The rear push handle of a surgical cart is carried by a frame on each flank; this one is for the right. Coordinates lie in the flank's plane: y to the rear of the arm's axis, h up from the floor.
- The frame lies outside a 5 mm plastic wall with a 3 mm liner, and must not crush them.
- A steel lug behind the wall takes M5 screws, put in from inside through upright slots of 8 x 24 mm, at (-55, 785) and (55, 785).
- The handle is screwed on from inside with M5 at (245, 908) and (285, 914). Its bar, where the hands push, lies at about (317, 927).
- Half of a 300 N push or pull on the handle comes through this frame.
- A service opening with corners (-31, 262), (28, 555), (125, 675), (274, 636) and (320, 228) stays clear.
- A light strip ends near (30, 640); its line should run on toward the handle.
- No screws visible. 50 a year.

150 N at the handle's bar acts about 142 mm above the lug's screws: 21 N m, or 21 / 0.11 = 190 N up and down on two screws 110 mm apart. With half of the 150 N itself that makes about 205 N a screw, and in the slots only friction holds it. Tightened to 3 N m, an M5 clamps with about 3 / (0.2 x 0.005) = 3000 N, which holds 300 N even at a friction of 0.1. So shape and cost decide. The frame spans about 600 x 820 mm with sloping facets. Sand-cast A356 gives that from one pattern; milled from plate it would be mostly chips.

It runs along the flank's foot, up the front edge and back in a horn to the handle, round the service opening. It is 17 mm deep and hollowed 11 mm from behind, which leaves a 6 mm face.

Nine bosses with M5 threads stand in the hollow, level with the back, so every screw enters from inside. Metal sleeves through wall and liner can bear on them and spare the plastic. A groove 2 mm deep takes up the light's line about 30 mm farther forward, inside the frame's edge, and carries it along the horn.

The part in CadQuery (millimetres):

```python
"""Side frame right. x is the brief's y, and y its h; z = 0 is the back, which lies on the liner, and z points outward."""

import math
import cadquery as cq


def outline(points, z):
    """The closed wire through corners (x, y, radius) at height z."""
    wire = cq.Workplane("XY", origin=(0, 0, z))
    for k, (x, y, r) in enumerate(points):
        here = cq.Vector(x, y)
        before = (cq.Vector(*points[k - 1][:2]) - here).normalized()
        after = (cq.Vector(*points[(k + 1) % len(points)][:2]) - here).normalized()
        half = math.acos(before.dot(after)) / 2
        inward = (before + after).normalized()
        start = here + before * (r / math.tan(half))
        middle = here + inward * (r / math.sin(half) - r)
        end = here + after * (r / math.tan(half))
        wire = wire.lineTo(start.x, start.y) if k else wire.moveTo(start.x, start.y)
        wire = wire.threePointArc(middle, end)
    return wire.close().val()


def inset(points, by, least=1.0):
    """The outline moved inward: by one distance, or by one for each side (side k leaves corner k)."""
    by = by if isinstance(by, (list, tuple)) else [by] * len(points)
    hand = math.copysign(1, sum(a[0] * b[1] - b[0] * a[1] for a, b in zip(points, points[1:] + points[:1])))
    moved = []
    for k, (x, y, r) in enumerate(points):
        here = cq.Vector(x, y)
        u = (here - cq.Vector(*points[k - 1][:2])).normalized()
        v = (cq.Vector(*points[(k + 1) % len(points)][:2]) - here).normalized()
        turn = u.cross(v).z * hand
        corner = here + (v * by[k - 1] - u * by[k]) * (1 / turn)
        moved.append((corner.x, corner.y, max(r - math.copysign(1, turn) * (by[k - 1] + by[k]) / 2, least)))
    return moved


def stepped(points, levels):
    """A loft through the outline at (height, inset) levels: draft, chamfers and crowns."""
    wires = [outline(inset(points, by), z) for z, by in levels]
    return cq.Workplane(obj=cq.Solid.makeLoft(wires, True))


LUG_BOSSES = [(-55, 785), (55, 785)]  # here the side frames, and with them the handle, are bolted to the steel frame
FRAME_BOSSES = [*LUG_BOSSES, (-140, 270), (-125, 520), (150, 865), (60, 175), (280, 168)]
GRIP_BOLTS = [(245, 908), (285, 914)]
FRAME = [(-206, 130, 95), (-190, 520, 3000), (-158, 868, 66), (335, 946, 22), (385, 872, 15), (40, 750, 170), (-25, 500, 800), (-72, 238, 62), (390, 190, 9), (372, 130, 22)]
FRAME_H, FRAME_FACET = 17, [44, 44, 22, 8, 6, 6, 6, 6, 6, 26]
FRAME_POCKET = [(-172, 152, 70), (-157, 520, 3000), (-129, 850, 45), (328, 931, 12), (366, 877, 9), (27, 762, 185), (-40, 503, 800), (-90, 224, 75), (368, 179, 8), (360, 152, 8)]
FRAME_REVEAL, REVEAL_DEPTH = [(282, 845, 2), (32.5, 757, 179), (5, 650, 2), (-1, 652, 2), (27.5, 761.5, 185), (280, 851, 2)], 2  # a groove carries the light's line on along the horn
FRAME_HOLES = FRAME_BOSSES + GRIP_BOLTS
SIZE, PITCH, THREAD = 5, 0.8, 10  # ISO 261 coarse


def frame_skin():
    skin = stepped(FRAME, [(0, 0), (5, 0.3), (12, [0.4 * f for f in FRAME_FACET]), (FRAME_H, FRAME_FACET)])
    return skin.cut(stepped(FRAME_REVEAL, [(FRAME_H - REVEAL_DEPTH, 1), (FRAME_H + REVEAL_DEPTH, -1)]))


def frame_room():
    boss = cq.Solid.makeCone(7, 8.5, 12)
    bosses = cq.Workplane("XY").pushPoints(FRAME_HOLES).eachpoint(lambda loc: boss.moved(loc))
    return stepped(FRAME_POCKET, [(0, 0), (7, 1), (11, 7)]).cut(bosses)


threads = cq.Workplane("XY").pushPoints(FRAME_HOLES).circle(SIZE / 2).extrude(THREAD)
drills = cq.Workplane("XY").pushPoints(FRAME_HOLES).circle((SIZE - PITCH) / 2).extrude(THREAD + 2 * PITCH)

result = frame_skin().cut(frame_room()).cut(threads).cut(drills)
```
